A steel disc of Ø172 closes the underside of a robot's base, and needs a seal against damp from the floor. The seal lies in a round recess of Ø173 in the cast base, on a floor that surrounds a Ø148 opening. Four M4 screws on Ø161 pull the disc up. At each screw a steel collar, Ø8 and 1 mm high, stands between disc and floor and sets the gap.

From the recess floor to the pedestal there are only 6 mm for everything. The base may be opened every few years. Temperatures are those of a room. One seal per robot, 400 robots a year.

The collars fix the gap at 1 mm. Closed-cell EPDM foam of 1.5 mm is squeezed there by a third, which seals without much force on a thin disc. A solid rubber ring of that thickness would need far more force than four M4 screws should put on it.

The ring is Ø172 outside, like the disc, and Ø149 inside, just clear of the opening's edge. That gives a band of 11.5 mm. The four holes on Ø161 are Ø8, the collars' own size, so the foam closes round them. It leaves 2 mm inside each hole and 1.5 mm outside.

An adhesive back holds it to the base while the disc is fitted from below. It is cut flat from sheet.

CAD program (CadQuery, mm):

```python
"""Bottom gasket."""

import cadquery as cq

BUSH = {3: 5, 4: 6.5}
BUSH_LIP = 0.75
BOTTOM_D = 172
BOTTOM_BOLTS = (161, 4, 4, 45)  # a screw circle: pcd, count, d, start
GASKET_SHEET = 1.5

pcd, count, d, start = BOTTOM_BOLTS

result = (
    cq.Workplane("XY")
    .circle(BOTTOM_D / 2)
    .circle(149 / 2)
    .extrude(GASKET_SHEET)
    .faces(">Z")
    .workplane(origin=(0, 0, GASKET_SHEET))
    .polarArray(pcd / 2, start, 360, count)
    .hole(BUSH[d] + 2 * BUSH_LIP)
)
```
